- Needed: 1,000 a year, for the foot of a robot's mast.
- Its task is to hold the lower edge of a plastic front cover.
- Datum: the mast's centre line, the height of the cover's two screws, and the cover's flat inner face.
- The cover is 3 mm thick, with holes for countersunk M4 × 8 screws 66 mm each side of the centre line.
- Behind it end two legs of a steel channel, 4 mm thick, with outer faces 56 mm each side. Their ends are 20 high, centred on the height of the screws, and stop 4 mm short of the cover.
- Free space behind the cover: 79 mm each side, 14 above the screws and 16 below.
- A knock or pull on the cover: 100 N at one screw.

The screws lie 10 mm outside the channel's legs, so something has to reach past them. A straight bar across both leg ends does that: 148 × 20 × 4 mm, S235, laser-cut and welded to the legs.

Its thickness fills the gap, so the cover's wall lies flat on it and isn't bent by its screws. The M4 threads are cut right through the 4 mm, and no nuts are needed behind a closed cover.

A 100 N pull 10 mm past a leg gives 1 N m on 20 × 4²/6 = 53 mm³, or 19 MPa. The bar ends 8 mm beyond each screw and 5 short of the cover's side walls. It is as high as the leg ends, so the welds run along their full height.

The part in FreeCAD (millimetres):

```python
"""Plinth bar, drawn flat: y points up from the height of the screws; z = 0 lies on the ends of the legs, and the cover's inner face at z = 4."""

import FreeCAD as App
import Part
from FreeCAD import Vector

SIDES = (1, -1)
PLINTH_SCREW_X = 66
FLOOR_T = 4

PLINTH_BAR_H = 20

width = 2 * PLINTH_SCREW_X + 16
bar = Part.makeBox(width, PLINTH_BAR_H, FLOOR_T, Vector(-width / 2, -PLINTH_BAR_H / 2, 0))
bar = bar.makeFillet(2, [e for e in bar.Edges if e.BoundBox.ZLength > FLOOR_T / 2])

holes = [Part.makeCylinder(4 / 2, FLOOR_T, Vector(s * PLINTH_SCREW_X, 0, 0)) for s in SIDES]
bar = bar.cut(holes)

result = bar
Part.show(result)
```
